The driven wheels of a one-seat test rover are bare aluminium drums and need a running surface. There are two of them, and one vehicle.

- Seat on the drum: 392 mm diameter and 120 mm wide, between two edges of 398 mm diameter.
- The metal edges must not touch hard, flat ground.
- When the vehicle is folded, the underside of a seat tube lies 201.5 mm from the wheel's axis.
- Load on each wheel: 432 N, for a moment up to 780 N on rough ground. Drive or brake force at the ground: up to 250 N. Speed: up to 15 km/h.
- Surfaces: hall floors and dry, hard outdoor ground, 5 to 35 °C, with some grease about from the drives.

Two wheels do not pay for a mould, so the tread is a strip cut from nitrile sheet, rolled round the drum and bonded with a butt joint. Nitrile stands the grease.

The thickness has a narrow window. It must exceed 3 mm to stand proud of the metal edges and stay below 5.5 mm to pass the folded seat tube. At 4 mm the wheel is 400 mm across, the rubber stands 1 mm above the edges, and the seat tube has 1.5 mm to spare.

The strip is 119.8 mm wide, so it drops between the edges with 0.1 mm each side, and they hold it against side force. The bond covers about 0.15 m², but the drive force passes only through the stretch above the ground contact. If that is just 10 mm long, 250 N on 1200 mm² gives 0.2 N/mm², still well below the 1 N/mm² or more that a rubber-to-metal adhesive bears in shear.

The part in build123d (millimetres):

```python
"""Rear tread."""

from collections import namedtuple
from build123d import *

Wheel = namedtuple("Wheel", "d w edge notches lip ring web recesses hub spoke")
REAR_WHEEL = Wheel(400, 150, 15, 96, 372, 352, (15, 27), ((5, 15), (27, 83), (87, 144)), 112, 14)
BAND_T = 4


def outline(points):
    with BuildSketch() as sketch:
        with BuildLine():
            Polyline(*points, close=True)
        make_face()
    return sketch.sketch


def turned(profile):
    """A solid of revolution about z from (radius, z) points."""
    with BuildPart() as part:
        revolve(Plane.XZ * outline(profile), Axis.Z)
    return part.part


def sleeve(bore, outside, z0, z1):
    return turned([(bore / 2, z0), (outside / 2, z0), (outside / 2, z1), (bore / 2, z1)])


wheel = REAR_WHEEL

result = sleeve(wheel.d - 2 * BAND_T, wheel.d, wheel.edge + 0.1, wheel.w - wheel.edge - 0.1)
```
